- Top cover of a 78 g toy quadcopter. It closes rings and body, and lets lamps in the rings shine through. 1 m drops; 100,000 a year.
- Datum: lower frame's underside z 0, aircraft centre, Y to the nose; mm.
- Lower frame: rings at (±43.2, ±43.2), radius 37 to 44.3; web to x ±61.2, y -61.2 and 59.3; walls end at z 3.4.
- Fourteen 1.4 mm tapping screws from below, reaching z 6.2, seats at z 2.1: (±19.8, 0) in 3.4 sockets 0.6 deep; (±55.2, 0); (0, ±36.7); two per ring at radius 41, ±120° from the inward diagonal.
- Vented canopy on z 9: 3.2 spigots, 0.6 long, screwed at y -16 and 23. The board below sheds 0.8 W.
- Lamp strips: radius 38, top z 3.9, kept down.
- Barometer foam, 5 x 3, held at (7.3, -5).
- Switch knob, 1.5 square, y -27.5, travel x ±1.
- Rear-left and front-right rings take marked propellers.

The cover has to glow and take knocks, so I mould it in milky polypropylene with a 0.8 mm skin. Outer edges are rounded to 3 mm and the bores to 1.8 mm.

Bosses hang from the deck down to the screw seats at z 2.1, so each screw enters solid plastic by 4.1 mm, tip included. The walls stop 0.1 mm above the lower frame's, and the bosses take the clamping. The two at x ±19.8 end in spigots that locate the cover.

Three ribs in each ring stop 0.2 mm above the lamp strip. The foam is pushed into a 4.5 mm cup, which grips it, and a pip presses it down. Two windows under the canopy let the board's heat reach the vents; the bar between them takes the gate, where the canopy hides it. The switch slot leaves 0.5 mm round the knob's travel. A dot 0.2 mm deep marks the two rings. Everything draws straight up and down. For that the twelve lamp ribs start at z 8.25, 0.05 mm inside the roof: from z 8.1 they would leave a slit up to 0.1 mm high between their outer ends and the roof, and no tool can form it. Much above z 8.25 they would break out through the bore's rounded edge.

CAD program (CadQuery, mm):

```python
"""Upper frame."""

import math
import cadquery as cq

DRAFT = 1.0
FINE_DRAFT = 0.6
LEAD_IN = 0.3
PILOT_D = 1.1
CLEAR_D = 1.8
BOSS_D = 3.2
RING_AT, RING_R, BORE_R = 43.2, 44.3, 37.0
WEB_END, WEB_NOSE = 61.2, 59.3
SPOKES = 3
RIM_SCREW_R = 41.0
BODY_SCREWS = [(-19.8, 0), (19.8, 0), (-55.2, 0), (55.2, 0), (0, -36.7), (0, 36.7)]
FLOOR = 0.9
WALL = 0.8
RIM_TOP, SEAM, DECK = 3.4, 0.1, 9.0
DECK_OUTER_R, DECK_INNER_R, DECK_DRAFT = 3.0, 1.8, 2.0
SEAT_Z = 2.1
SOCKET_DEPTH, SOCKET_PLAY = 0.6, 0.2
DECK_WINDOWS = [(-7.5, 7, 9), (10, 20, 14)]  # y, width, length
MARK_D = 1.6
MARK_H = 0.2
RIM_MARK_R = 40.0
CANOPY_SCREW_YS = (-16.0, 23.0)
SWITCH_Y = -27.5
KNOB_W = 1.5
SWITCH_TRAVEL = 2.0
BAROMETER_AT = (7.3, -5.0)
FOAM_D = 5.0
FOAM_PRESS = 0.5
FOAM_SEAT = 2.2
FOAM_PIP = 0.6
STRIP_R = 37.95
STRIP_W = 3.0
STRIP_KEEPERS = (-120, -90, -30, 0, 30, 90, 120)  # degrees from the outward diagonal
ROTORS = [("rear left", -1, -1, 1, -23), ("rear right", 1, -1, -1, -51), ("front right", 1, 1, 1, 31.5), ("front left", -1, 1, -1, 9.5)]
RINGS = [(sx * RING_AT, sy * RING_AT) for _, sx, sy, _, _ in ROTORS]


def turn(angle):
    """A turn about Z, in degrees."""
    return cq.Location((0, 0, 0), (0, 0, 1), angle)


HUBS = [cq.Location((x, y, 0)) * turn(math.degrees(math.atan2(-y, -x))) for x, y in RINGS]
SPOKE_TURNS = [turn(k * 360 / SPOKES) for k in range(SPOKES)]
FRAME_SCREWS = BODY_SCREWS + [(hub * spoke * cq.Location((RIM_SCREW_R, 0, 0))).toTuple()[0][:2] for hub in HUBS for spoke in SPOKE_TURNS[1:]]
ROOF = DECK - WALL


def lean(height, angle=DRAFT):
    return abs(height) * math.tan(math.radians(angle))


def at(places, body):
    """Copies of the body at the given points or locations."""
    return cq.Workplane("XY").pushPoints(places).eachpoint(lambda loc: body.val().moved(loc))


def turned(*profile):
    """A solid of revolution about Z through the points (radius, z)."""
    return cq.Workplane("XZ").polyline(profile).close().revolve(360, (0, 0, 0), (0, 1, 0))


def post(d, root, tip, draft=DRAFT):
    """A drafted boss or core pin from z = root to z = tip, d across at its tip."""
    return turned((0, root), (d / 2 + lean(tip - root, draft), root), (d / 2, tip), (0, tip))


def peg(d, root, tip):
    """A straight peg with a lead-in at its tip."""
    back = math.copysign(LEAD_IN, tip - root)
    return turned((0, root), (d / 2, root), (d / 2, tip - back), (d / 2 - LEAD_IN / 2, tip), (0, tip))


def seat(d, mouth, floor):
    """A straight hole with a lead-in at its mouth."""
    return turned((0, mouth), (d / 2 + LEAD_IN / 2, mouth), (d / 2, mouth + math.copysign(LEAD_IN, floor - mouth)), (d / 2, floor), (0, floor))


def pad(width, length, root, tip, draft=DRAFT):
    """A drafted rib or pocket from z = root to z = tip, width x length at its tip."""
    spread = 2 * lean(tip - root, draft)
    return (
        cq.Workplane("XY")
        .rect(width + spread, length + spread)
        .extrude(abs(tip - root), taper=draft)
        .rotate((0, 0, 0), (1, 0, 0), 0 if tip > root else 180)
        .translate((0, 0, root))
    )


def window(y, width, length, radius):
    """A cutter through the deck with rounded corners."""
    return (
        cq.Workplane("XY", origin=(0, y, ROOF))
        .box(width, length, WALL, centered=(True, True, False))
        .edges("|Z")
        .fillet(radius)
    )


def frame_body(z0, inset0, z1, inset1):
    """Four rings and the web between them, from z0 to z1, standing in from the frame's outline by the two insets."""
    return (
        cq.Workplane("XY", origin=(0, (WEB_NOSE - WEB_END) / 2, z0))
        .rect(2 * (WEB_END - inset0), WEB_END + WEB_NOSE - 2 * inset0)
        .workplane(offset=z1 - z0)
        .rect(2 * (WEB_END - inset1), WEB_END + WEB_NOSE - 2 * inset1)
        .loft(ruled=True)
        .union(at(HUBS, turned((0, z0), (RING_R - inset0, z0), (RING_R - inset1, z1), (0, z1))))
        .cut(at(HUBS, turned((0, z0), (BORE_R + inset0, z0), (BORE_R + inset1, z1), (0, z1))))
    )


def deck_body(inset):
    """The upper frame's skin, or the same shape further in by the inset."""
    bottom, top = RIM_TOP + SEAM, DECK - inset
    body = frame_body(bottom, inset, top, inset + lean(top - bottom, DECK_DRAFT))
    outer = body.faces(">Z").val().outerWire().Edges()
    body = body.newObject(outer).fillet(DECK_OUTER_R - inset)
    inner = [e for w in body.faces(">Z").val().innerWires() for e in w.Edges()]
    return body.newObject(inner).fillet(DECK_INNER_R - inset)


def make_upper_frame():
    """The translucent cover of rims and body"""
    frame = deck_body(0).cut(deck_body(WALL))
    frame = (
        frame.union(at(FRAME_SCREWS[2:], post(BOSS_D - 0.3, DECK - WALL / 2, SEAT_Z, FINE_DRAFT)))
        .union(at(FRAME_SCREWS[:2], post(BOSS_D, DECK - WALL / 2, SEAT_Z + SOCKET_DEPTH + 0.2, FINE_DRAFT)))
        .union(at(FRAME_SCREWS[:2], peg(BOSS_D, SEAT_Z + SOCKET_DEPTH + 0.2, SEAT_Z)))
        .cut(at(FRAME_SCREWS, seat(PILOT_D, SEAT_Z, ROOF - WALL)))
    )
    # Ribs that keep the LED strips down; they start just inside the roof, to leave no slit under it, and short of the bore's rounded edge
    keepers = [h * turn(180 + a) * cq.Location((STRIP_R + 0.35, 0, 0)) for h in HUBS for a in STRIP_KEEPERS[::3]]
    frame = frame.union(at(keepers, pad(1.5, WALL - 0.1, ROOF + 0.05, FLOOR + STRIP_W + 0.2, FINE_DRAFT)))
    # Cup of the barometer's foam, with a pip that presses it on the chip
    frame = (
        frame.union(at([BAROMETER_AT], post(FOAM_D - FOAM_PRESS + 2 * WALL, ROOF, ROOF - FOAM_SEAT)))
        .cut(at([BAROMETER_AT], seat(FOAM_D - FOAM_PRESS, ROOF - FOAM_SEAT, ROOF)))
        .union(at([BAROMETER_AT], post(FOAM_D / 2, ROOF, ROOF - FOAM_PIP)))
    )
    # Windows under the canopy, seats of its bosses, and the slot of the switch
    for y, width, length in DECK_WINDOWS:
        frame = frame.cut(window(y, width, length, 3))
    frame = frame.cut(window(SWITCH_Y, KNOB_W + SWITCH_TRAVEL + 1, KNOB_W + 1, 0.5))
    canopy_screws = [(0, y) for y in CANOPY_SCREW_YS]
    frame = (
        frame.union(at(canopy_screws, post(BOSS_D + SOCKET_PLAY + 2 * WALL, ROOF, ROOF - SOCKET_DEPTH)))
        .cut(at(canopy_screws, seat(BOSS_D + SOCKET_PLAY, DECK, DECK - SOCKET_DEPTH)))
        .cut(at(canopy_screws, post(CLEAR_D, ROOF - SOCKET_DEPTH, DECK - SOCKET_DEPTH)))
    )
    # A dot on each ring that takes a propeller with dots
    dots = [h * cq.Location((-RIM_MARK_R, 0, 0)) for h in HUBS[::2]]
    return frame.cut(at(dots, post(MARK_D - 2 * MARK_H, DECK, DECK - MARK_H, 45)))


result = make_upper_frame()
```
